- Fixed end stop for a robot's base joint, hit only in a crash, from either side.
- Datum: the top of an aluminium shelf, and a point on it 78 mm from the joint's axis, at 180° from straight ahead.
- In the shelf, on a tangential line through that point: M5 threads at ±20 mm; a hole and a lengthwise slot for 6 mm dowels at ±10 mm, taking 7 mm of each dowel.
- A round steel head, 19 mm across, comes round on the 78 mm radius, 10.85 to 17.85 mm above the shelf. It must be met between 170.3° and 172° from straight ahead, on both sides.
- Blow: 3.2 kN, tangential.
- Ceiling: 18 mm. Beyond 88 mm radius: 6.7 mm. Nothing inside 68 mm.
- 300 a year; dry, oily dust.

One thin blade has to serve both directions, because its thickness costs travel both ways. At 6 mm, the head touches when 78 × sin θ = 9.5 + 3, so θ = 9.2° and contact comes at 170.8°.

The blade is 16 mm wide and ends 17 mm above the shelf, 1 mm under the ceiling. The blow lands 8.9 mm above the foot: 3,200 × 8.9 / 96 mm³ = 297 MPa. Aluminium would yield; 42CrMo4 at 30 HRC takes about 800 MPa. A 3.2 mm radius eases the root.

The foot, 52 × 16 × 5 mm, stays under the low outer limit. The blow runs along the dowel slot, so the dowel in the round hole takes it all: 3,200 / (6 × 7) = 76 MPa on the shelf.

It is milled as one profile, drilled from one side and zinc-plated.

The model, in FreeCAD:

```python
"""J1 stop block. It lies on its side here."""

import FreeCAD as App
import Part
from FreeCAD import Vector

CLEAR = {2: 2.4, 2.5: 2.9, 3: 3.4, 4: 4.5, 5: 5.5, 6: 6.6, 8: 9}
PIN_TIGHT = 0.02
STOP_W, STOP_L, STOP_FOOT, STOP_BLADE, STOP_H = 16, 52, 5, 6, 17
STOP_PITCH = 40
STOP_SCREW = 5
STOP_DOWEL_PITCH = 20
STOP_DOWEL = 6


def drill(shape, places, d, depth):
    return shape.cut([Part.makeCylinder(d / 2, depth, place, Vector(0, -1, 0)) for place in places])


def corners(shape, spots):
    return [e for e in shape.Edges if any((e.CenterOfMass - p).Length < 0.01 for p in spots)]


STOP_SCREWS, STOP_DOWELS = [
    [Vector(s * pitch / 2, STOP_FOOT, 0) for s in (1, -1)] for pitch in (STOP_PITCH, STOP_DOWEL_PITCH)
]


def stop_outline():
    points = [
        (-STOP_L / 2, 0),
        (STOP_L / 2, 0),
        (STOP_L / 2, STOP_FOOT),
        (STOP_BLADE / 2, STOP_FOOT),
        (STOP_BLADE / 2, STOP_H),
        (-STOP_BLADE / 2, STOP_H),
        (-STOP_BLADE / 2, STOP_FOOT),
        (-STOP_L / 2, STOP_FOOT),
        (-STOP_L / 2, 0),
    ]
    return Part.Face(Part.makePolygon([Vector(x, y, -STOP_W / 2) for x, y in points]))


stop = stop_outline().extrude(Vector(0, 0, STOP_W))
stop = stop.makeFillet(3.2, corners(stop, [Vector(s * STOP_BLADE / 2, STOP_FOOT, 0) for s in (1, -1)]))
stop = stop.makeFillet(1, corners(stop, [Vector(s * STOP_BLADE / 2, STOP_H, 0) for s in (1, -1)]))
stop = drill(stop, STOP_SCREWS, CLEAR[STOP_SCREW], STOP_FOOT)
stop = drill(stop, STOP_DOWELS, STOP_DOWEL - PIN_TIGHT, STOP_FOOT)

result = stop
Part.show(result)
```
